For a small robot: the link from shoulder to elbow, carrying the elbow's motor.

- Datum: shoulder axis z, with z = 0 in the arm's middle plane. The elbow axis is parallel, at x = 270.
- Shoulder reducer: output face at z = 74, 76 mm across, twelve M4 threads on 57 mm, and on the same circle a 4 mm dowel hole at 30 degrees from x; its housing is 115 mm across.
- Elbow reducer: 57 mm body, flange seat at z = 63, eight M3 screws on 66 mm.
- Elbow servo: 60 mm square, 100 mm long, belt-driven at 135 mm centres; its mounting plate lies at z = 68 with four M4 screws on 88 x 28 mm.
- The belt runs at z = 81 to 90. A separate cover goes over it, on two M4 posts that stand on this part at x = 54 and 205.
- A separate plate closes the far side at z = -54: four M6 on 84 x 26 mm and two 6 mm dowels 84 apart.
- Turning between the two sides: a barrel of 62 mm radius at x = 0 and one of 51 mm at x = 270.
- Four rubber stops with M5 studs, carried by this part, end the swing at both joints.
- Peak torque: shoulder 137 N m, elbow 57.
- Ten a year.

The two sides need a tie between the turning barrels, and the servo needs a home. One tube does both. It stands at x = 135, is 100 x 84 mm outside, and its 68 mm square bore takes the 60 mm servo.

I sand cast it in A356, with the near side as a shallow tray. Its rim wall, a little over 6 mm thick but only 5.2 at the edge round the elbow reducer, makes the side stiff. It ends at z = 84, so most of the belt runs above it, and the cover must enclose the belt. The outline tapers from 64 to 46 mm radius, as the load falls toward the elbow. The mould parts at the fork's inner face, and one core forms tray, tunnel and reducer recesses.

At the shoulder a 3 mm deep pilot centres the link on the output. Twelve M4 screws at 3.9 kN hold by friction 12 x 3900 x 0.15 x 0.0285 = 200 N m, above the 137 peak.

Four tapped seats on the tube's sides take rubber stops. The wall beside the shoulder hub may shrink, so the first casting should be sectioned.

The part in build123d (millimetres):

```python
"""Lower arm."""

import functools
import math
from types import SimpleNamespace as Sizes
from build123d import *

X = Vector(1, 0, 0)
Z = Vector(0, 0, 1)
UP = (Align.CENTER, Align.CENTER, Align.MIN)
CUT = Mode.SUBTRACT
PITCH = {2: 0.4, 3: 0.5, 4: 0.7, 5: 0.8, 6: 1, 8: 1.25}
CORE = {2: 1.6, 3: 2.5, 4: 3.3, 5: 4.2, 6: 5, 8: 6.8}
CLEAR = {2: 2.4, 3: 3.4, 4: 4.5, 5: 5.5, 6: 6.6, 8: 9}
LEAD = 0.5  # lead-in chamfer of bores and spigots
PILOT_PLAY = 0.04  # on the bore
PRESS = 0.02  # off the dowel's hole
DOWEL = 6
DRAFT = 1.5
STOCK = 2.5  # on cast faces that are machined
ARM_L = 270
UNIT_25 = Sizes(od=115, flange=9, pcd=102, n=12, screw=4, body=90, depth=27.5, top=17, out_z=21, out_d=76, out_pcd=57, out_n=12, out_m=4,
                bore=29, shaft=35, tip=22, in_end=-33.5, in_d=42, in_pcd=35.5)
FLAT_20 = Sizes(od=74, flange=7, pcd=66, n=8, screw=3, body=57, depth=8, top=17, out_z=20, out_d=48, out_pcd=36, out_n=8, out_m=4,
                bore=0, shaft=14, tip=18, in_end=-29, in_d=10, in_pcd=0)
OUT_START = {4: 22.5, 6: 30, 8: 22.5, 12: 15}  # angle of the first output screw
OUT_PILOT = 3
WAVE_ROOM = 1.5
FLAT = 0.5
LUG_AT = 155
TIE_AT = 200
BOARD_T, READER_GAP = 1.6, 6
STEADY_GAP = 1


def hollow_drive(unit, **sizes):
    """A frameless motor, bearing, brake and encoder stacked behind a hollow unit, with their heights."""
    d = Sizes(unit=unit, **sizes)
    d.stack_top = min(unit.in_end - 1, -unit.depth - 1.5 - d.coil)
    d.stack_end = d.stack_top - d.stack
    d.floor = min(d.stack_end - d.coil, d.hub_end - 3) - 1.5
    d.rear = d.floor - WAVE_ROOM - d.bearing[2]
    d.bearing_z = d.rear + d.wave_h
    d.flats, d.flats_end = d.bearing[0] - 2 * FLAT, d.bearing_z + 0.3
    d.brake_end = d.rear - d.brake_l
    d.reader_end = d.brake_end - READER_GAP - BOARD_T
    d.post_end = d.reader_end - STEADY_GAP
    d.shaft_end = d.brake_end - 5.5
    return d


LARGE = hollow_drive(UNIT_25, motor=85, stack=13, coil=5.5, rim=2.2, gap=63, rotor=51, collar=54, hub_end=-49.5, can=95, can_flange=3, lead_r=37, lead=6, pigtail=0,
                     bearing=(25, 37, 7), hole=20.5, brake=56, brake_l=14, brake_pcd=48, brake_m=3, tube=19.05, tube_wall=0.9,
                     wave=(36.6, 30.6, 0.4), wave_h=1.5, lug_r=38.5, lug_m=4, taps=(LUG_AT, TIE_AT))
ELBOW_BELT = Sizes(unit=FLAT_20, unit_z=70, centres=135, motor_z=68, square=60, stator=52, brake=28, encoder=20, pilot=50, pcd=70, m=4, shaft=11, shaft_l=30,
                   plate=(104, 72, 4.76), slots=(88, 28), plate_m=4, pitch=3, teeth=30, od=27.9, depth=1.2, rim=32, width=9, back=1.2, pulley_z=79.5, hub=20, hub_l=7, grub=4)
J2_SEAT = 50
ARM_R = (64, 46)
FORK = 54
ARM_FLOOR = 60
ARM_RIM = 84
ARM_WALL = 6
CROSS, CROSS_R, CROSS_BORE = (100, 84), 26, 68
CROSS_AT = ARM_L - ELBOW_BELT.centres
CROSS_SCREWS, CROSS_DRAFT = (84, 26), 1
DAMPER_STUD = (5, 7)
DAMPERS = [(20, -90, -13, 24), (20, 90, 13, 24), (25, 0, -8, 22), (20, 90, -16, FORK)]  # height, side of the cross tube, place across and along it
COVER_POSTS = (54, 205)


def face(origin, z, x):
    """A place whose z axis is the outward normal of a face."""
    return Plane(origin, x_dir=x, z_dir=z).location


def polar(r, angle):
    return r * math.cos(math.radians(angle)), r * math.sin(math.radians(angle))


def bolt_circle(pcd, n, start=0):
    return [polar(pcd / 2, start + 360 * k / n) for k in range(n)]


def corners(length, width, x=0, y=0):
    return [(x + a * length / 2, y + b * width / 2) for a in (-1, 1) for b in (-1, 1)]


def output_holes(unit):
    return bolt_circle(unit.out_pcd, unit.out_n, OUT_START[unit.out_n])


def output_pin(unit):
    return [polar(unit.out_pcd / 2, OUT_START[unit.out_n] + 180 / unit.out_n)]


def dowel_seat(d):
    """A through hole that alone holds its dowel (m6) is reamed under size."""
    return d - PRESS


def profile(points, plane=Plane.XY):
    """A closed outline. A third number rounds that corner, or chamfers it if it is negative."""
    with BuildSketch(plane) as outline:
        Polygon(*[p[:2] for p in points], align=None)
        for x, y, size in (p for p in points if len(p) > 2):
            corner = outline.vertices().sort_by_distance((x, y, 0))[0]
            fillet(corner, size) if size > 0 else chamfer(corner, -size)
    return outline.sketch


def turned(points):
    """A body of revolution about z from (radius, z) corners."""
    with BuildPart() as part:
        revolve(profile(points, Plane.XZ), Axis.Z)
    return part.part


def ring(outside, inside, z0, z1, edge=0):
    e = (-edge,) if edge else ()
    i = e if inside else ()
    return turned([(inside / 2, z0, *i), (outside / 2, z0, *e), (outside / 2, z1, *e), (inside / 2, z1, *i)])


def slab(length, width, z0, z1, r=0, x=0, y=0):
    with BuildPart() as part:
        with BuildSketch(Plane.XY.offset(z0)):
            with Locations((x, y)):
                RectangleRounded(length, width, r) if r else Rectangle(length, width)
        extrude(amount=z1 - z0)
    return part.part


def tapped(d, depth):
    Hole(d / 2, depth)
    Hole(CORE[d] / 2, depth + 3 * PITCH[d])


def seat(*steps):
    """A stepped bore from (diameter, depth) pairs, with a lead-in at its mouth."""
    points, above = [(0, 0), (steps[0][0] / 2 + LEAD, 0)], LEAD
    for d, depth in steps:
        points += [(d / 2, -above), (d / 2, -depth)]
        above = depth
    add(turned(points + [(0, -above)]), mode=CUT)


def faced(size, height=12):
    """Takes the stock off a face."""
    Box(size, size, height, align=UP, mode=CUT)


J2_OUT = J2_SEAT + LARGE.can_flange + UNIT_25.out_z
J3_SEAT = ELBOW_BELT.unit_z - FLAT_20.flange
DAMPER_SEATS = [Pos(CROSS_AT, 0, FORK) * Rot(0, 0, side) * Pos(CROSS[side != 0] / 2, 0) * Rot(0, 90 + CROSS_DRAFT, 0) * Pos(along, across) for _, side, across, along in DAMPERS]


def arm_outline(z, inset=0):
    """Two arcs joined by their tangents."""
    big, small = ARM_R[0] - inset, ARM_R[1] - inset
    angle = math.degrees(math.acos((big - small) / ARM_L))
    (ax, ay), (bx, by) = polar(big, angle), polar(small, angle)
    with BuildSketch(Plane.XY.offset(z)) as outline:
        with BuildLine():
            ThreePointArc((ax, ay), (-big, 0), (ax, -ay))
            Line((ax, -ay), (ARM_L + bx, -by))
            ThreePointArc((ARM_L + bx, -by), (ARM_L + small, 0), (ARM_L + bx, by))
            Line((ARM_L + bx, by), (ax, ay))
        make_face()
    return outline.sketch


def cross_outline(length, width, r, z):
    return profile([(x, y, r) for x, y in (corners(length, width, CROSS_AT)[k] for k in (0, 1, 3, 2))], Plane.XY.offset(z))


@functools.cache
def lower_arm_outside():
    """As cast, parted at the fork's inner face."""
    with BuildPart() as arm:
        extrude(arm_outline(FORK), ARM_RIM + STOCK - FORK, taper=DRAFT)
        extrude(cross_outline(*CROSS, CROSS_R, FORK), -2 * FORK - STOCK, taper=CROSS_DRAFT)
    return arm.part


@functools.cache
def lower_arm_room():
    """The belt tray, the motor's tunnel and the reducers' recesses: one core."""
    top = ARM_RIM + STOCK + 20
    with BuildPart() as room:
        extrude(arm_outline(ARM_FLOOR, ARM_WALL + 1), top - ARM_FLOOR)
        add(ring(2 * ARM_R[0], 0, ARM_FLOOR, ARM_RIM + STOCK), mode=CUT)
        add(slab(CROSS[0] + 2, 56, ARM_FLOOR, ELBOW_BELT.motor_z + STOCK, 12, CROSS_AT), mode=CUT)
        with Locations((COVER_POSTS[1], 0)):
            add(ring(14, 0, ARM_FLOOR, ARM_RIM + STOCK), mode=CUT)
        with Locations((ARM_L, 0)):
            add(ring(2 * ARM_R[1], 0, ARM_FLOOR, J3_SEAT + STOCK), mode=CUT)
            add(ring(FLAT_20.body - 2 * STOCK, 0, FORK - 15, top - 1))
        add(slab(CROSS_BORE, CROSS_BORE, -FORK - STOCK - 8, top - 1, 14, CROSS_AT))
        add(slab(CROSS[0] - 2 * ARM_WALL - 3, CROSS_BORE, 20 - FORK, FORK - 2, CROSS_R - ARM_WALL, CROSS_AT))
        add(turned([(0, FORK - 20), (UNIT_25.od / 2 - 1, FORK - 20), (UNIT_25.od / 2 - 1, FORK + 11.5), (UNIT_25.body / 2 - 1, FORK + 11.5),
                    (UNIT_25.body / 2 - 1, J2_OUT - OUT_PILOT - STOCK), (UNIT_25.out_d / 2 - STOCK, J2_OUT - OUT_PILOT - STOCK), (UNIT_25.out_d / 2 - STOCK, J2_OUT - 3),
                    (UNIT_25.shaft / 2 + 2.5, J2_OUT - 3), (UNIT_25.shaft / 2 + 2.5, top - 1), (0, top - 1)]))
    return room.part


with BuildPart() as arm:
    add(lower_arm_outside())
    add(lower_arm_room(), mode=CUT)
    with Locations((0, 0, ARM_RIM)):
        faced(700)
        with Locations(*output_holes(UNIT_25)):
            Hole(CLEAR[UNIT_25.out_m] / 2, 15)
        with Locations(*output_pin(UNIT_25)):
            Hole(dowel_seat(UNIT_25.out_m) / 2, 15)
        with Locations(*[(x, 0) for x in COVER_POSTS]):
            tapped(4, 8)
    add(slab(CROSS[0] + 6, 60, ELBOW_BELT.motor_z, ARM_RIM, 10, CROSS_AT), mode=CUT)
    with Locations((0, 0, ELBOW_BELT.motor_z)), Locations(*corners(*ELBOW_BELT.slots, CROSS_AT)):
        tapped(ELBOW_BELT.plate_m, 9)
    with Locations((ARM_L, 0, J3_SEAT)):
        Cylinder(FLAT_20.od / 2 + 3, 25, align=UP, mode=CUT)
        seat((FLAT_20.body + 0.04, 10))
        with Locations(*bolt_circle(FLAT_20.pcd, FLAT_20.n)):
            Hole(FLAT_20.screw / 2, 10)
    with Locations(face((0, 0, FORK), -Z, X)):
        seat((UNIT_25.od + 3, 14), (UNIT_25.body + 3, J2_OUT - FORK - OUT_PILOT))
    with Locations(face((0, 0, J2_OUT - OUT_PILOT), -Z, X)):
        seat((UNIT_25.out_d + PILOT_PLAY, OUT_PILOT))
    with Locations(*DAMPER_SEATS):
        Hole(DAMPER_STUD[0] / 2, 10)
    with Locations(face((CROSS_AT, 0, -FORK), -Z, X)):
        faced(120)
        with Locations(*corners(*CROSS_SCREWS)):
            tapped(6, 15)
        with Locations((-CROSS_SCREWS[0] / 2, 0), (CROSS_SCREWS[0] / 2, 0)):
            Hole(DOWEL / 2, 10)

result = arm.part
```
